- Closes the underside of a blade motor's housing on a mower, just above the blade, and carries the motor's heat away. The housing is sealed plastic, so there is no other good way out.
- Datum: underside of the housing, on the blade's axis; heights in mm.
- Motor, 120 W: its face lies at +4, behind a 45.9 opening in the housing floor. Pilot 25 across and 2 high; four M4 threads on a 38 circle; shaft 12 across down to −5.1.
- Rubber bellows: a flange 1.5 thick lies against the housing from radius 28 outward and must be clamped there. Its folds reach radius 49.
- Blade hub: neck 23 across, top at −5.1. A set screw at −15.1 must stay reachable from the side.
- Motor torque: 0.7 N m at most.
- Wet clippings and stones thrown up at 3,000 rpm.
- 4,000 a year.

Heat asks for metal against the motor and metal in the air stream. One aluminium disc does both: a 45.6 mm pad in the opening of the housing floor takes the heat from the motor's face through 0.2 mm of paste, and a 100 mm plate lies in the blade's draught. The plate also covers the bellows' folds against stones.

A step 1.2 mm deep outside radius 27.5 squeezes the 1.5 mm flange by 0.3 mm, while the land inside it stops on the housing. Four M4 screws pass through into the motor, and a 25.06 mm seat centres the disc on the pilot.

The housing floor is 4 mm high, but the pad only 3.8 mm. If both were 4 mm, in practice only one of them would bear. A floor 0.1 mm thicker would leave air over the pad's 970 mm², which costs about 4 K per watt; a thinner one would keep the land off the housing, so that only squeezed rubber held the motor in it. With the lower pad, the land bears even on a floor 0.1 mm too thin. The gap to the motor is filled with heat-conducting paste when the disc is fitted: 0.2 mm of it at 1 W/(m K) costs only 0.2 K per watt.

Clippings would wrap round the shaft, so a boss with a 24.6 mm bore reaches down over the hub's neck. It leaves 0.8 mm all round over 6 mm of length. It ends at −11, which leaves the set screw free.

Every surface but the screw holes is round, so it is turned from 6061 bar in two set-ups and then drilled.

The part in FreeCAD (millimetres):

```python
"""Motor shield. Its pad takes the motor's heat through paste and leads it into the blade's draught. It clamps the bellows under the motor's housing, whose
underside is z = 0, and its boss forms a labyrinth round the blade hub."""

from math import cos, radians, sin
import FreeCAD as App
import Part
from FreeCAD import Vector

HULL = 4  # thickness of the housing's floor, on which the motor's face lies
MOTOR_SCREW_R = 19
MOTOR_PILOT_D = 25


def section(corners):
    """Half a section (radius, z) to revolve about z."""
    points = [Vector(r, 0, z) for r, z in corners]
    return Part.Face(Part.makePolygon(points + points[:1]))


SHIELD_D, SHIELD_T, SHIELD_PAD_D, SHIELD_BOSS, SHIELD_BORE = 100, 4.5, 45.6, (24.6, 29, 11), 13  # the boss: bore, outside, depth
BELLOWS_T = 1.5
BELLOWS_SQUEEZE = 0.3
PASTE_T = 0.2  # heat-conducting paste between pad and motor; the gap lets the land bear on the housing
BELLOWS_FOOT = (28, 30.2)
SHIELD_LAND, SHIELD_SEAT = (BELLOWS_FOOT[0] - 0.5, BELLOWS_T - BELLOWS_SQUEEZE), (MOTOR_PILOT_D + 0.06, 2.5)  # radius, step; bore, depth from the motor's face

(land, gap), (seat, deep), (bore, boss, low), pad, top = SHIELD_LAND, SHIELD_SEAT, SHIELD_BOSS, SHIELD_PAD_D / 2, HULL - PASTE_T
shield = section([(SHIELD_BORE / 2, HULL - deep), (seat / 2, HULL - deep), (seat / 2, top - 0.5), (seat / 2 + 0.5, top), (pad - 0.5, top),
                  (pad, top - 0.5), (pad, 0), (land, 0), (land, -gap), (SHIELD_D / 2 - 0.8, -gap), (SHIELD_D / 2, -gap - 0.8),
                  (SHIELD_D / 2, -SHIELD_T), (boss / 2, -SHIELD_T), (boss / 2, -low), (bore / 2, -low), (bore / 2, -SHIELD_T),
                  (SHIELD_BORE / 2, -SHIELD_T)]).revolve(Vector(0, 0, 0), Vector(0, 0, 1), 360)
for angle in (45, 135, 225, 315):
    spot = Vector(MOTOR_SCREW_R * cos(radians(angle)), MOTOR_SCREW_R * sin(radians(angle)), -low)
    shield = shield.cut(Part.makeCylinder(2.25, low + HULL, spot))

result = shield
Part.show(result)
```
